When a tailplane half is pushed onto the aircraft, its elevator must pick up the drive by itself. This part sits on the elevator's root end and does that.

Datum: the hinge line, where it meets the foam's end face; x runs aft, z inboard from the foam. The elevator's root is 45 mm deep there, 12.4 thick near the hinge and 3 at the trailing edge. The servo turns about the hinge line. Two steel pins, 3 mm across with tapered tips, point at the foam and end at z 6.5: one in the servo's shaft on the hinge line, one on the servo's arm at x 12, give or take 0.5. Both turn with the servo. Their collars begin at z 14, and the rim of the tailplane's seat on the aircraft at z 13.3. A 2 mm carbon rod sticks 8 mm out of the foam at x 19. Ahead of the hinge line only a pocket of 3.8 mm radius is free.

Travel is 20 degrees each way, torque 0.34 N·m at most, and play should stay within 1 degree. Outdoors; 4,000 a year.

0.34 N·m at 12 mm is 28 N on one pin, and the play allowed is 0.2 mm. That asks for a stiff, exact moulding: glass-filled nylon. Its fibres would wear a steel pin that ran in it, but both pins turn with the horn.

The horn caps the whole root as a wedge 12.3 mm thick, leaving 1 mm to the seat's rim and 1.7 mm to the collars. The pins enter by 5.8 mm, so the drive pin, less its tip and the flared mouth, presses with only about 2 MPa. The front is bevelled by about 23 degrees each way, so it stays behind the hinge line through 20 degrees of travel.

On the hinge line a knuckle of 6.4 mm rides on the first pin and carries the drive force right here, 0.6 mm clear in its pocket. The second pin gets a slot: 4.6 mm along the chord, since the arm's radius varies, but 3.15 mm across. Both mouths are flared to catch the pins.

The play sets both widths. Slot and bore narrow inward, the bore to 2.95 mm at its bottom, and where the pins' full width ends, the slot leaves 0.06 mm and the bore 0.07 mm. When the load reverses, both count: 0.13 mm at 12 mm is 0.6 degrees, which leaves 0.08 mm for the moulding's tolerances. With slot and bore each only 0.05 mm wider, the play would be 0.23 mm, or 1.1 degrees, and too large.

The carbon rod enters a 2.05 mm bore and takes the torque out along the foam. Hollows ahead of the slot and behind the rod keep the walls there near 1.5 mm. Between them, from x 8 to 21.6, the horn is solid but for the slot and the rod's bore, with lumps up to 5 mm thick, and its last 9 mm are solid too. The lumps shrink more than the walls and can pull the slot out of true, so the mould must be gated at the block round the slot and the rod, on the face that is glued to the foam, and the pressure held until the gate has set.

The part in CadQuery (millimetres):

```python
"""Elevator horn. Caps the elevator's root. Its knuckle rides on the pivot stud, the drive stud enters its slot and the stiffener its bore; z runs inboard from the foam."""

import math
import cadquery as cq

DRAFT, CORE_DRAFT = 1.0, 0.6  # degrees, on moulded walls and in cored holes
WALL = 1.5  # injection mouldings
EDGE = 3.0  # trailing edges of foam
EVEN = [(share, half, -half) for share, half in [(0, 0), (0.004, 0.09), (0.0125, 0.158), (0.025, 0.218), (0.05, 0.296), (0.1, 0.39), (0.15, 0.445), (0.2, 0.478),
                                                 (0.3, 0.5), (0.4, 0.484), (0.5, 0.445), (0.6, 0.39), (0.7, 0.318), (0.8, 0.228), (0.9, 0.122), (1, 0)]]
STAB_JOINT = 48.7
STAB_ROOT = 62
STAB_TRAILING = 1240
STAB = [(STAB_ROOT, 1045, STAB_TRAILING, 21), (290, 1082, 1238, 17)]
ELEVATOR_Y = 1195
STUD_RADIUS = 12
KNUCKLE = 3.2
ELEVATOR_ROD = (2, 19, -8, 176)
STUD_DIAMETERS = (2, 4, 3)


def between(rows, at):
    """The row at a station, on curves that pass through the given rows and never overshoot them."""
    steps = [b[0] - a[0] for a, b in zip(rows, rows[1:])]
    rates = [[(v - u) / h for u, v in zip(a, b)] for a, b, h in zip(rows, rows[1:], steps)]
    slopes = [rates[0], *([2 * p * q / (p + q) if p * q > 0 else 0 for p, q in zip(a, b)] for a, b in zip(rates, rates[1:])), rates[-1]]
    k = min(max(sum(row[0] <= at for row in rows) - 1, 0), len(steps) - 1)
    t, h = (at - rows[k][0]) / steps[k], steps[k]
    return tuple((1 + 2 * t) * (1 - t) ** 2 * a + t * (1 - t) ** 2 * h * p + t * t * (3 - 2 * t) * b + t * t * (t - 1) * h * q
                 for a, b, p, q in zip(rows[k], rows[k + 1], slopes[k], slopes[k + 1]))


def lean(depth, angle=DRAFT):
    return abs(depth) * math.tan(math.radians(angle))


def foil_thickness(row, y, table=EVEN):
    leading, trailing, thick = row
    share = (y - leading) / (trailing - leading)
    _, upper, lower = between(table, share)
    return thick * (upper - lower) + EDGE * max(share - 0.3, 0) / 0.7


def oblong(size, radius):
    return cq.Sketch().rect(*size).vertices().fillet(radius)


def pin(start, way, diameter, length, draft):
    return cq.Solid.makeCone(diameter / 2, diameter / 2 - lean(length, draft), length, cq.Vector(start), way)


def bore(mouth, way, diameter, depth):
    """A cored hole that has its diameter at the bottom, and widens toward its mouth."""
    return pin(cq.Vector(mouth) - way * 0.2, way, diameter + 2 * lean(depth + 0.2, CORE_DRAFT), depth + 0.2, CORE_DRAFT)


Z = cq.Vector(0, 0, 1)

deep, chord, half = STAB_ROOT - STAB_JOINT - 1, STAB_TRAILING - ELEVATOR_Y, foil_thickness(STAB[0][1:], ELEVATOR_Y + 2) / 2
inboard = cq.Plane(origin=(0, 0, deep), xDir=(1, 0, 0), normal=(0, 0, -1))  # looks into the part

horn = (
    cq.Workplane("XY")
    .polyline([(0, 0), (2.6, -half), (chord, -EDGE / 2), (chord, EDGE / 2), (2.6, half)])
    .close()
    .extrude(deep, taper=DRAFT / 2)
    .union(cq.Workplane(obj=pin((0, 0, 0), Z, 2 * KNUCKLE, deep, DRAFT / 2)))
)


def high(x):
    return half - (half - EDGE / 2) * (x - 2.6) / (chord - 2.6) - WALL


for start, end in ((KNUCKLE + 0.3, STUD_RADIUS - 4), (ELEVATOR_ROD[1] + 2.6, chord - 9)):
    pocket = (
        cq.Workplane(inboard)
        .polyline([(start, -high(start) + 0.6), (end, -high(end)), (end, high(end)), (start, high(start) - 0.6)])
        .close()
        .extrude(deep - WALL, taper=DRAFT / 2)
    )
    horn = horn.cut(pocket)

horn = horn.cut(cq.Workplane(obj=bore((0, 0, deep), -Z, STUD_DIAMETERS[2] - 0.05, deep - WALL)))  # the stud ends where the bore is still wider than it
horn = horn.cut(cq.Workplane(obj=pin((0, 0, deep), -Z, STUD_DIAMETERS[2] + 1.2, 0.6, 45)))

# the arm's hole need not lie just at its radius
length, width, radius = STUD_DIAMETERS[2] + 1.6, STUD_DIAMETERS[2] + 0.15, STUD_DIAMETERS[2] / 2
slot = cq.Workplane(inboard).center(STUD_RADIUS, 0).placeSketch(oblong((length, width), radius)).extrude(9, taper=DRAFT / 2)
lead_in = cq.Workplane(inboard).center(STUD_RADIUS, 0).placeSketch(oblong((length + 1, width + 1), radius + 0.5)).extrude(0.6, taper=45)
horn = horn.cut(slot).cut(lead_in)

horn = horn.cut(cq.Workplane(obj=bore((ELEVATOR_ROD[1], 0, 0), Z, ELEVATOR_ROD[0] + 0.05, 0.4 - ELEVATOR_ROD[2])))

result = horn
```
